The core of a servo motor's rotor is a 51 mm stack of these sheets, 1,020,000 a year, that carries the magnets and closes their flux. It slides on a 20.02 mm shaft with a keyway 4 mm wide whose floor is 8.8 mm from the axis; averaged over the core's length, one pole must lie over it. Sixteen flat-backed magnets, 11.4 mm wide and 25 mm long, lie in two rows of eight; their flat backs are 15.5 mm from the axis and their crowns on a 37 mm circle, under a band. The stator has twelve teeth, and the jerk between teeth and poles must be kept low. The magnets give about 0.9 T. The whole stack passes on 7.91 N m, and its inertia should be as low as the flux allows.

Eight poles and twelve teeth pull in step 24 times a turn, every 15°. Setting the two magnet rows 7.5° apart cancels most of it. I get that offset from a single sheet: the tab in its bore lies 3.75° off a pole, so a second pack, turned over on the same keyway, is offset by twice that.

The outline is an octagon, 31 mm across flats. At each corner a nib 1.2 mm wide places the magnets with under 0.1 mm of play a side, and ends 1 mm below their crowns so the band never touches it.

Between poles the ring is about 6.7 mm deep and carries 0.9 × 5.7/6.7 = 0.8 T, so there is steel to spare. Eight 3 mm holes behind the magnets' middles, where the flux parts, take out weight.

The bore is 20.05 mm, a sliding fit for bonding. In a plain bore the 0.25 mm radii at the tab's root would run 0.1 mm into the sharp edges of the keyway, and the sheet wouldn't go on. So the bore has a notch on each side of the tab, 0.6 mm wide and about 0.5 mm deep, in which these radii lie 0.2 mm clear of the shaft. The program's fillet in the bore doesn't take, though: its model has sharp corners there, so the die's drawing must call for the 0.25 mm radii. The sheet is 0.5 mm M400-50A; holes are pierced first, then bore and outline are cut in one stroke, which keeps them true to each other.

CAD program (build123d, mm):

```python
"""Rotor lamination."""

from build123d import *

CORE_SEAT = 20
SHEET = 0.5
POLES, SKEW = 8, 7.5
CORE_FLATS, NIB_W, NIB_R, LIGHT_HOLE, LIGHT_CIRCLE = 31, 1.2, 17.5, 3, 25.6
CORE_BORE, TAB_W, TAB_H = 20.05, 3.9, 1
TAB_NOTCH_W, TAB_NOTCH_FLOOR = 0.6, 10.3  # on each side of the tab; the floor is measured from the axis


def corners(sketch):
    """The vertices at which an outline has a kink."""
    def ways(v):
        return [e % end for e in sketch.edges() for end in (0, 1) if (e @ end - Vector(v)).length < 1e-5]
    return [v for v in sketch.vertices() if len(t := ways(v)) == 2 and abs(t[0].dot(t[1])) < 0.99]


def rotor_outline():
    """Eight flats for the magnets, with a nib between each two that places them."""
    with BuildSketch() as outline:
        RegularPolygon(CORE_FLATS / 2, POLES, major_radius=False, rotation=180 / POLES)
        with PolarLocations(NIB_R - 1, POLES, 180 / POLES):
            RectangleRounded(2, NIB_W, SHEET / 2)
    return outline.sketch


def rotor_bore():
    """Its tab lies half the skew off a pole, so the second pack, turned over on the same keyway, has the whole skew."""
    with BuildSketch() as bore:
        Circle(CORE_BORE / 2)
        with PolarLocations(TAB_NOTCH_FLOOR, 1, SKEW / 2 - 90):  # the notches keep the radii at the tab's root off the keyway's edges
            Rectangle(TAB_H, TAB_W + 2 * TAB_NOTCH_W, align=(Align.MAX, Align.CENTER))
        with PolarLocations(CORE_SEAT / 2, 1, SKEW / 2 - 90):
            Rectangle(2 * TAB_H, TAB_W, mode=Mode.SUBTRACT)
        fillet(corners(bore.sketch), SHEET / 2)
    return bore.sketch


with BuildPart() as lamination:
    extrude(rotor_outline(), amount=SHEET)
    extrude(rotor_bore(), amount=SHEET, both=True, mode=Mode.SUBTRACT)
    with PolarLocations(LIGHT_CIRCLE / 2, POLES):
        Hole(LIGHT_HOLE / 2)

result = lamination.part
```
